- Job: hold a 200 mm wafer in line with a polishing head that comes down to collect it. The head may arrive 2 mm off the tray's axis.
- Datum: tray axis; heights from the deck.
- Tray wall: 280 outside, 264 inside, top at 112. The ring may rest on it.
- Pedestal: 195 across, carries the wafer at 90, then lifts it 30. It can hold the wafer by vacuum, which is switched on and off.
- Head: 250 across, face stops at 118; its wafer pocket is 201.2. A wider cover starts at 154.
- Three spray nozzles, 10 across, at radius 113 and 30°, 150°, 270°. They spray inwards and upwards.
- Three finger notches in the pedestal at 90°, 210°, 330°; fingers must reach them.
- The next tray's axis is 290 away, with an equal ring.
- Wet with water and slurry, pH 2 to 11. The wafer's edge must not chip.
- 50 a year.

The ring has to follow the head, so it floats. Its 258 mm spigot has 3 mm a side in the tray wall, and a 276 mm flange rests on top. The pedestal limits the float to 2.7 mm, still more than the head's 2 mm error. The wafer already lies in the ring, with 0.2 mm a side, and has to slide along on the pedestal. So the pedestal's vacuum must stay off until the head is down: a wafer held fast would stop the ring and take the push on its edge.

A cone opening to 262 mm catches the head and leads it into a 250.2 mm bore. Below, a second cone leads the wafer into a 200.4 mm bore. The plays add up to 0.2 + 0.1 = 0.3 mm, within the pocket's 0.6 mm a side. That holds only if the bores are in line, so both are turned in one chucking. The lower bore ends at 109, so the vacuum must be on for the lift, to keep the wafer in place over the last 9 mm to the head.

PVC stands the slurry and is soft against the wafer's edge. Three 20 mm slots clear the nozzles by 5 mm, and three curved windows let fingers in. They are milled last and stop at radius 123, which leaves 6 mm of spigot wall. Six lands remain to guide the wafer.

The part in build123d (millimetres):

```python
"""Centring ring. It floats on the tray's wall. The landing head enters its upper cone and draws it into line, and its six lands guide the rising wafer until 9 mm below the retaining ring.
The nozzles spray through three slots, and so keep the three finger windows over the pedestal's notches."""

from build123d import *

WAFER_D = 200
HEAD_D = 250
TRAY_D = 280
TRAY_TOP = 112
TRAY_WALL = 8
CENTRING_D, CENTRING_Z, CENTRING_LEDGE, CENTRING_FLOAT = 276, (86, 135), 116, 3
WAFER_PLAY, HEAD_PLAY, CENTRING_WINDOW = 0.2, 0.1, (103, 40, 24)  # a side, in the centring ring; radius, width and angle of its finger windows
TRAY_NOZZLES = (113, 3, 30)
NOZZLE_SLOT = (50, 20)
FINGER_PLACES = (3, 90)  # count and first angle: midway between the nozzles
UP = (0, 0, 1)
CUT = Mode.SUBTRACT


def length(ends):
    return ends[1] - ends[0]


def steps(z, *lands):
    """The (diameter, z) points of a stepped profile that starts at z; each land is (diameter, z of its end)."""
    points = []
    for d, end in lands:
        points += [(d, z), (d, end)]
        z = end
    return points


def turned(outside, inside=None, edge=0.5):
    """A profile of (diameter, z) points revolved about z, its square outer edges chamfered. inside: a bore, or a profile."""
    if not isinstance(inside, list):
        inside = steps(outside[0][1], (inside or 0, outside[-1][1]))
    points = [Vector(d / 2, z) for d, z in (*outside, *reversed(inside))]
    profile = []
    for before, point, after in zip(points[-1:] + points, points, points[1:] + points[:1]):
        a, b = point - before, after - point
        square = edge and point.X > 0 and min(a.length, b.length) > 2.5 * edge and a.normalized().cross(b.normalized()).Z > 0.999
        profile += [point - a.normalized() * edge, point + b.normalized() * edge] if square else [point]
    with BuildSketch(Plane.XZ) as section:
        Polygon(*profile, align=None)
    revolve(section.sketch, Axis.Z)


(low, top), (r, wide, angle), (count, first) = CENTRING_Z, CENTRING_WINDOW, FINGER_PLACES
wafer, head = WAFER_D + 2 * WAFER_PLAY, HEAD_D + 2 * HEAD_PLAY
with BuildPart() as ring:
    turned(steps(low, (TRAY_D - 2 * TRAY_WALL - 2 * CENTRING_FLOAT, TRAY_TOP), (CENTRING_D, top)),
           [*steps(low, (wafer, CENTRING_LEDGE - 7)), (wafer + 8, CENTRING_LEDGE), *steps(CENTRING_LEDGE, (head, top - 11)), (head + 12, top)])
    with BuildSketch(Plane.XY.offset(low)):
        for k in range(count):
            with BuildLine(mode=Mode.PRIVATE):
                path = CenterArc((0, 0), r, first + 360 * k / count - angle / 2, angle)
            SlotArc(path, wide)
        with PolarLocations(TRAY_NOZZLES[0] + length(NOZZLE_SLOT) / 2, *TRAY_NOZZLES[1:]):
            SlotOverall(*NOZZLE_SLOT)
    extrude(amount=length(CENTRING_Z), dir=UP, mode=CUT)

result = ring.part
```
